Design the hood over the left wheel and its swinging gearbox in a robot vacuum. Sizes: x outward from the centre line, y forward of the robot's centre, z from the floor.

The gearbox swings at y 43.8, z 30, on a 28.8 mm collar near x 81 and a 3 mm pin beyond x 109; the chassis forms the lower half of both bearings, up to z 30. Fully up, the gearbox reaches z 49.2 above the axle at y -10. The wheel, 60 mm across and 15 wide, is centred at x 115.5 and reaches z 60.

A spring, 9.5 mm outside and 8.1 inside, stands at x 93, y 16.8 from z 48.2 to 59.5 and pushes up with 9.5 N. The raised gearbox needs a rest for 5 N. A microswitch of 6.5 x 12.8 x 5.8 mm must feel a 5 mm wide finger that rises to z 59.6 when the wheel drops. Chassis bosses with 2 mm pilot holes: (74.5, 20), (95, -48.5), (116, 32), tops at z 30. Ceiling: z 62 over the gearbox, but 68 over those parts of it that lie more than 100 mm from x 0, y -8 and within 114 mm of x 0, y 0; 64 farther out and over the wheel. Yearly need: 60,000.

Splitting the bearings at z 30 lets the complete wheel unit be laid in from above, and this hood then closes them. It has the upper halves: 29.2 mm for the collar and 3.2 mm for the pin.

The hood is an L-shaped box with 2 mm walls, moulded in ABS. Over the gearbox the roof's inside is at z 53, low enough for the microswitch to sit on top on a peg and a screw boss. The switch ends at z 61.3; its screw's head reaches z 63, but stands where the ceiling is at 68. Over the tyre it rises to 61.3, which leaves 1.3 mm. A round cup in the lower roof gives the spring its full height, and a 7 mm spigot inside the coil centres it.

The 5 N rest on an 8 x 2.4 mm rib directly above the axle, so they do not bend the arm along its length. A 7 mm slot lets the finger through to the switch.

Three tabs, 2.5 mm thick, take screws into the chassis. All walls are drafted, and the core pulls out downward.

CAD program (FreeCAD, mm):

```python
"""Left wheel housing, mirrored from the right one: x is negative here, where the brief counts it outward."""

import math
import FreeCAD as App
import Part
from FreeCAD import Vector

WALL, THIN, DRAFT = 2.5, 2, 1
CLEAR = 2.9
SWITCH_HOLES = [(-1.5, 3.25), (-1.5, -3.25)]
LEVER_AT = (3.4, -5.5)
STAGES = [(0.5, 12, 48), (0.6, 12, 48), (0.8, 12, 40)]  # module, pinion, wheel: 53.3 to 1
SPANS = [m * (a + b) / 2 for m, a, b in STAGES]
BOX_DEPTH = 17
WHEEL_D = 60
AXLE_Y = -10
AXLE_Z, ARM = WHEEL_D / 2, sum(SPANS)
PIVOT_Y = AXLE_Y + ARM
CASE_X = 85
CASE_R = 19.2
COLLAR_R = 14.4
SPRING_AT, SPRING_SEAT, SPRING_L = (93, PIVOT_Y - 27), 48.2, 11.3
WHEEL_SPRING = (0.7, 9.5)  # wire and outside diameter
ARM_BAY, WHEEL_BAY = (81, 109, -42, 61), (105.5, 125, -42, 24.5)
ARM_ROOF, WHEEL_ROOF = 53, 61.3
BAY_SCREWS = [(74.5, 20), (95, -48.5), (116, 32)]
FINGER_W = 3.2
FINGER_T = 5
DROP_SWITCH_AT = (92.5, PIVOT_Y - FINGER_W / 2 - LEVER_AT[0] - 0.5, ARM_ROOF + THIN + 0.5)

DROP_PLACE = App.Placement(Vector(DROP_SWITCH_AT[0], DROP_SWITCH_AT[1], 0), App.Rotation(Vector(0, 0, 1), 90))


def outline(points, r, z, inset=0):
    """The wire through square corners, listed anticlockwise, rounded by r and then moved inward by inset."""
    arcs = []
    for before, corner, after in zip(points[-1:] + points[:-1], points, points[1:] + points[:1]):
        c = Vector(corner[0], corner[1], z)
        u = (c - Vector(before[0], before[1], z)).normalize()
        v = (Vector(after[0], after[1], z) - c).normalize()
        m, n = Vector(-u.y, u.x, 0), Vector(-v.y, v.x, 0)
        start = c - u * r + m * inset
        end = c + v * r + n * inset
        middle = c + (v - u) * r + ((u - v) * r + (m + n) * inset) * math.sqrt(0.5)
        arcs.append((start, middle, end))
    edges = []
    for arc, following in zip(arcs, arcs[1:] + arcs[:1]):
        edges.append(Part.Arc(*arc).toShape())
        edges.append(Part.LineSegment(arc[2], following[0]).toShape())
    return Part.Wire(edges)


def field(x0, x1, y0, y1):
    return [(x0, y0), (x1, y0), (x1, y1), (x0, y1)]


def belt(a, b, r, z0, z1):
    """A plate with the taut outline round two circles of radius r."""
    a, b = Vector(a[0], a[1], z0), Vector(b[0], b[1], z0)
    along = (b - a).normalize() * r
    side = Vector(-along.y, along.x, 0)
    wire = Part.Wire([
        Part.LineSegment(a - side, b - side).toShape(),
        Part.Arc(b - side, b + along, b + side).toShape(),
        Part.LineSegment(b + side, a + side).toShape(),
        Part.Arc(a + side, a - along, a - side).toShape(),
    ])
    return Part.Face(wire).extrude(Vector(0, 0, z1 - z0))


def bay_outline(grow=0):
    """The L-shaped bay of a wheel and its arm."""
    (x0, x1, y0, y1), (_, x2, _, y2) = ARM_BAY, WHEEL_BAY
    return [(x0 - grow, y0 - grow), (x2 + grow, y0 - grow), (x2 + grow, y2 + grow), (x1 + grow, y2 + grow), (x1 + grow, y1 + grow), (x0 - grow, y1 + grow)]


def drafted(points, r, z0, z1, draft=DRAFT):
    """A solid that has the outline's size at z0 and narrows toward z1."""
    inset = abs(z1 - z0) * math.tan(math.radians(draft))
    return Part.makeLoft([outline(points, r, z0), outline(points, r, z1, inset)], True, True)


def boss(d, at, z0, z1, draft=DRAFT):
    """A round solid of diameter d at z0 that narrows toward z1."""
    height = abs(z1 - z0)
    end_r = d / 2 - height * math.tan(math.radians(draft))
    return Part.makeCone(d / 2, end_r, height, Vector(at[0], at[1], z0), Vector(0, 0, 1 if z1 > z0 else -1))


def bore(d, at, z0, z1):
    return Part.makeCylinder(d / 2, z1 - z0, Vector(at[0], at[1], z0))


def make_right_wheel_housing():
    x0, x1, y0, y1 = WHEEL_BAY
    cup = SPRING_SEAT + SPRING_L
    peg_at, screw_at = [DROP_PLACE.multVec(Vector(x, y, 0)) for x, y in SWITCH_HOLES]

    body = drafted(bay_outline(THIN), 2, AXLE_Z, ARM_ROOF + THIN, 0.6)
    outside = [
        drafted(field(x0 - THIN, x1 + THIN - 0.1, y0 - THIN + 0.1, y1 + THIN - 0.1), 2, AXLE_Z + 9.5, WHEEL_ROOF + THIN, 0.6),
        boss(WHEEL_SPRING[1] + 7, SPRING_AT, ARM_ROOF + 1, cup + THIN),
    ]
    for (x, y), (u, v) in zip(BAY_SCREWS, ((5, 0), (0, 5), (-6, -6))):
        outside.append(belt((x, y), (x + u, y + v), 3.5, AXLE_Z, AXLE_Z + WALL))
    for shape in outside:
        body = body.fuse(shape)
    body = body.removeSplitter()

    for shape in [
        drafted(bay_outline(), 2, AXLE_Z, ARM_ROOF, 0.6),
        drafted(field(x0, x1 - 0.3, y0 + 0.3, y1 - 0.3), 2, ARM_ROOF - 1, WHEEL_ROOF, 0.6),
        boss(WHEEL_SPRING[1] + 3.3, SPRING_AT, ARM_ROOF, cup),
    ]:
        body = body.cut(shape)

    spring_peg = boss(7, SPRING_AT, cup + 0.5, cup - 3, 4).cut(boss(3.6, SPRING_AT, cup + 0.5, cup - 3, -4))
    inside = [spring_peg]
    # a peg and a screw boss for the drop switch, and the slot for the arm's finger
    inside += [boss(4.6, at, ARM_ROOF + 1, DROP_SWITCH_AT[2]) for at in (peg_at, screw_at)]
    inside.append(boss(4.6, screw_at, ARM_ROOF + 1, ARM_ROOF - WALL))
    inside.append(bore(1.95, peg_at, DROP_SWITCH_AT[2], DROP_SWITCH_AT[2] + 2.8))
    holes = [bore(1.55, screw_at, ARM_ROOF - WALL, DROP_SWITCH_AT[2])]
    finger_slot = field(CASE_X + BOX_DEPTH - FINGER_T - 1, CASE_X + BOX_DEPTH + 1, PIVOT_Y - 2.6, PIVOT_Y + 12)
    holes.append(Part.Face(outline(finger_slot, 1, ARM_ROOF)).extrude(Vector(0, 0, THIN)))
    # the rib on which the robot's weight rests on the arm
    rib = field(CASE_X + 13 - 4, CASE_X + 13 + 4, AXLE_Y - 1.2, AXLE_Y + 1.2)
    inside.append(drafted(rib, 0.5, ARM_ROOF + 0.5, AXLE_Z + CASE_R))
    for shape in inside:
        body = body.fuse(shape)
    body = body.removeSplitter()

    holes += [bore(CLEAR, at, AXLE_Z, AXLE_Z + WALL) for at in BAY_SCREWS]
    holes.append(Part.makeCylinder(COLLAR_R + 0.2, 5, Vector(ARM_BAY[0] - 4, PIVOT_Y, AXLE_Z), Vector(1, 0, 0)))
    holes.append(Part.makeCylinder(1.6, 5, Vector(ARM_BAY[1] - 1, PIVOT_Y, AXLE_Z), Vector(1, 0, 0)))
    for shape in holes:
        body = body.cut(shape)
    return body.removeSplitter()


piece = make_right_wheel_housing()

result = piece.mirror(Vector(0, 0, 0), Vector(1, 0, 0))
Part.show(result)
```
